Pinion on the small gearmotor that rotates a camera head. Distances are from the motor's mounting face.

- Shaft: 3 mm with one flat, 2.5 mm over the flat, ending at 10 mm.
- Driven wheel: brass, 80 teeth, module 0.4, 20 degrees, at 3.5 to 6.5 mm. Centre distance 19.0 mm.
- Two screw heads, 3 mm across, stand up to 3.6 mm at 4.5 mm from the shaft's axis.
- In front, from 8 mm on, there is only a pocket of 6 mm diameter, 3.5 mm deep.
- A clutch lets the wheel slip at 1 N m.
- Runs greased in dry gas. 200 a year.

A centre distance of 19 mm at module 0.4 makes 95 teeth in all, so the pinion has 15. At slip the teeth carry 1 N m / 16 mm = 62 N. Over the 2.7 mm that really meshes, that bends them at about 200 MPa, so the pinion is 42CrMo4, turned and hobbed.

Its tips reach 3.4 mm from the axis and the screw heads come in to 3.0 mm, so the teeth have to start above them. They begin at 3.8 mm and are 3.5 mm wide.

That width alone is short for a bonded joint, so a hub of 3.5 mm follows, on the side away from the motor, where it dips into the pocket. The bore then holds 6.2 mm of shaft. The hub is 4.8 mm across, under the teeth's 5.0 mm root, so the hob runs out over it freely. The bore is broached to the flatted shaft with 0.05 mm of play for the adhesive.

The part in FreeCAD (millimetres):

```python
"""Rotate pinion. z = 0 is the hub's free end, 10.8 mm in front of the motor's mounting face; z points back to the motor."""

import FreeCAD as App
import Part
from FreeCAD import Vector
from math import acos, cos, degrees, pi, radians, sin, tan

HEAD_BACKLASH = 0.05
ROTATE_M = 0.4
ROTATE_PINION_TEETH = 15
PINION_L = 7
PINION_W = 3.5
PINION_BORE = 3.05


def polar(r, angle):
    return Vector(r * cos(radians(angle)), r * sin(radians(angle)), 0)


def half_tooth(module, teeth, r, backlash):
    """Half the angle, in degrees, of a 20 degree involute tooth at radius r."""
    base = module * teeth / 2 * cos(radians(20))
    involute = lambda a: tan(a) - a
    return degrees((pi / 2 - backlash / module) / teeth + involute(radians(20)) - involute(acos(min(base / r, 1))))


def gear_outline(module, teeth, backlash):
    radii = [module * (teeth / 2 + k) for k in (-1.25, 0, 1)]
    flank = lambda k, side: [polar(r, 360 * k / teeth + side * half_tooth(module, teeth, r, backlash)) for r in radii]
    edges = []
    for k in range(teeth):
        rising, falling = flank(k, -1), flank(k, 1)[::-1]
        edges += [Part.Arc(*rising).toShape(), Part.LineSegment(rising[2], falling[0]).toShape(),
                  Part.Arc(*falling).toShape(), Part.LineSegment(falling[2], flank(k + 1, -1)[0]).toShape()]
    return Part.Face(Part.Wire(edges))


def motor_shaft(d, length):
    shaft = Part.makeCylinder(d / 2, length)
    return shaft.common(Part.makeBox(2 * d - 0.5 - d / 2, 2 * d, length, Vector(d - 2 * d + 0.0, -d, 0)))


module = ROTATE_M
teeth = ROTATE_PINION_TEETH
hub_r = 2.4

gear = gear_outline(module, teeth, HEAD_BACKLASH).extrude(Vector(0, 0, PINION_W))
gear.translate(Vector(0, 0, PINION_L - PINION_W))
hub = Part.makeCylinder(hub_r, PINION_L - PINION_W)

result = gear.fuse(hub).removeSplitter().cut(motor_shaft(PINION_BORE, PINION_L))
Part.show(result)
```
